A worm gear aims our monitor, and its thrust has to be held at one end of the gear's housing by the part we want from you: 80 a year.

On the worm's axis sits a ball bearing, 17 × 40 × 12 mm, whose outer ring ends flush with the housing's end face. Nothing else keeps that ring in. The inner ring, 24.4 mm across, turns with the worm. Its 17 mm shaft runs on outward to a handwheel, whose hub starts 18 mm from the end face.

The end face is 52 mm wide and 92 mm high, with M5 threads 38 mm above and below the axis. At peak torque the worm pushes outward with 5.6 kN. The bearing has its own seals. Spray reaches everything.

The part is a small beam: the bearing pushes in the middle, and two screws hold the ends. A flat plate of S355, cut by laser, does that.

A 32 mm hole lets the shaft through. It leaves 4 mm of plate over the outer ring all round and clears the turning inner ring by almost as much.

The thickness follows from bending across that hole. Each screw's 2.8 kN acts about 26.5 mm from the ring's push: 74 N·m on (52 − 32) × 12² / 6 = 480 mm³, or 154 MPa. At 8 mm it would be near 350 MPa, the yield point, so I take 12 mm. That still leaves 6 mm to the handwheel.

The plate is 52 × 96 mm with 8 mm corners. The M5 screws pass through 5.5 mm holes, which are too narrow to cut cleanly by laser in 12 mm plate: the laser marks their centres, and they are drilled. Each screw sees about 2.8 kN / 14.2 mm² = 200 MPa. The plate is painted.

The part in build123d (millimetres):

```python
"""Worm cap. z runs outward along the worm's axis from the housing's middle; the end face lies at z = 72."""

from build123d import *

HEAVY = 12
CLEAR = {3: 3.4, 4: 4.5, 5: 5.5, 6: 6.6, 8: 9, 10: 11, 12: 13.5, 16: 18, 20: 22}
WORM_BOX = (26, 72, 46)
WORM_CAP_SCREWS = 38


def top(z):
    return Plane.XY.offset(z)


def row(count, pitch, middle=0):
    return [middle + pitch * (k - (count - 1) / 2) for k in range(count)]


def grid(xs, ys):
    return [(x, y) for x in xs for y in ys]


def pads(plane, spots, w, h, depth, r=0, mode=Mode.ADD):
    with BuildSketch(plane) as s:
        with Locations(*spots):
            if 2 * r == min(w, h):
                SlotOverall(max(w, h), 2 * r, rotation=90 * (h > w))
            elif r:
                RectangleRounded(w, h, r)
            else:
                Rectangle(w, h)
    extrude(s.sketch, amount=depth, dir=plane.z_dir, mode=mode)


def bosses(plane, spots, d, depth, mode=Mode.ADD):
    with BuildSketch(plane) as s:
        with Locations(*spots):
            Circle(d / 2)
    extrude(s.sketch, amount=depth, dir=plane.z_dir, mode=mode)


def holes(plane, spots, d, depth):
    bosses(plane, spots, d, -depth, Mode.SUBTRACT)


CAP_SPOTS = grid([0], row(2, 2 * WORM_CAP_SCREWS))

with BuildPart() as p:
    pads(top(WORM_BOX[1]), [(0, 0)], 2 * WORM_BOX[0], 2 * WORM_BOX[2] + 4, HEAVY, 8)
    holes(top(WORM_BOX[1] + HEAVY), [(0, 0)], 32, HEAVY)
    holes(top(WORM_BOX[1] + HEAVY), CAP_SPOTS, CLEAR[5], HEAVY)

result = p.part
```
